Behind the anode of an ion source, a plate must stop the plasma from reaching the magnet while still letting gas through to the anode. It floats electrically and is eroded, so it is a service part: 150 a year plus spares.

Heights are from the tops of the three insulators that carry it.

- Insulators: 12 mm across, at radius 31, at 15°, 135° and 255°, each with a 10-32 screw from above.
- The anode's back support is 4 mm up, with a 40 mm bore. Keep at least 0.8 mm from it; it has pockets for the screw heads.
- The anode's throat, 19 mm across, starts 8 mm up on the axis.
- Below, gas comes from an open ring between radii 12 and 23.5. The magnet's cap fills the middle, out to radius 12. Its top and the metal round the ring are 1 mm down, and the plate must not touch them.
- Plasma, oxygen, several hundred degrees.
- Nonmagnetic. Sputtered deposits should cling and not flake.

The plate should be thick, because it wears, but only 3.2 mm is free. I take 3 mm 304 sheet, which leaves a 1 mm gap to the back support. 304 is nonmagnetic and cheap enough to replace. Bead blasting gives deposits a rough surface to hold.

The middle stays solid. Twelve 5.5 mm gas holes lie on radius 17, so their inner edges are at 14.25 mm. That is outside both the throat at 9.5 mm and the magnet's cap at 12 mm, so plasma coming down the throat meets solid plate over the cap. Their outer edges, at 19.75 mm, are just inside the back support's bore, so the gas has a way up.

The webs between the holes are 3.3 mm, more than the sheet's thickness, which suits laser cutting.

The plate is 72 mm across to take in the three screws, which pass through 5.3 mm holes.

The model, in build123d:

```python
"""Reflector. Floats electrically between two narrow gaps, which let some gas by; it spreads the gas and shields the magnet."""

from collections import namedtuple
from math import cos, radians, sin
from build123d import *

Thread = namedtuple("Thread", "name d pitch drill clear")
NO10 = Thread("10-32", 4.83, 0.794, 4.05, 5.3)
REFLECTOR_R, REFLECTOR_ANGLES = 31, (15, 135, 255)
REFLECTOR_D = 72
REFLECTOR_T = 3
JETS, JET_R, JET_D = 12, 17, 5.5
UP = (Align.CENTER, Align.CENTER, Align.MIN)


def spots(r, *angles):
    return [(r * cos(radians(a)), r * sin(radians(a))) for a in angles]


def disc(d, z0, z1, at=((0, 0),), mode=Mode.ADD):
    with Locations(*[(x, y, z0) for x, y in at]):
        Cylinder(d / 2, z1 - z0, align=UP, mode=mode)


def holes(d, z0, z1, at=((0, 0),)):
    disc(d, z0, z1, at, Mode.SUBTRACT)


with BuildPart() as reflector:
    disc(REFLECTOR_D, 0, REFLECTOR_T)
    holes(NO10.clear, 0, REFLECTOR_T, spots(REFLECTOR_R, *REFLECTOR_ANGLES))
    with PolarLocations(JET_R, JETS):
        Hole(JET_D / 2)

result = reflector.part
```
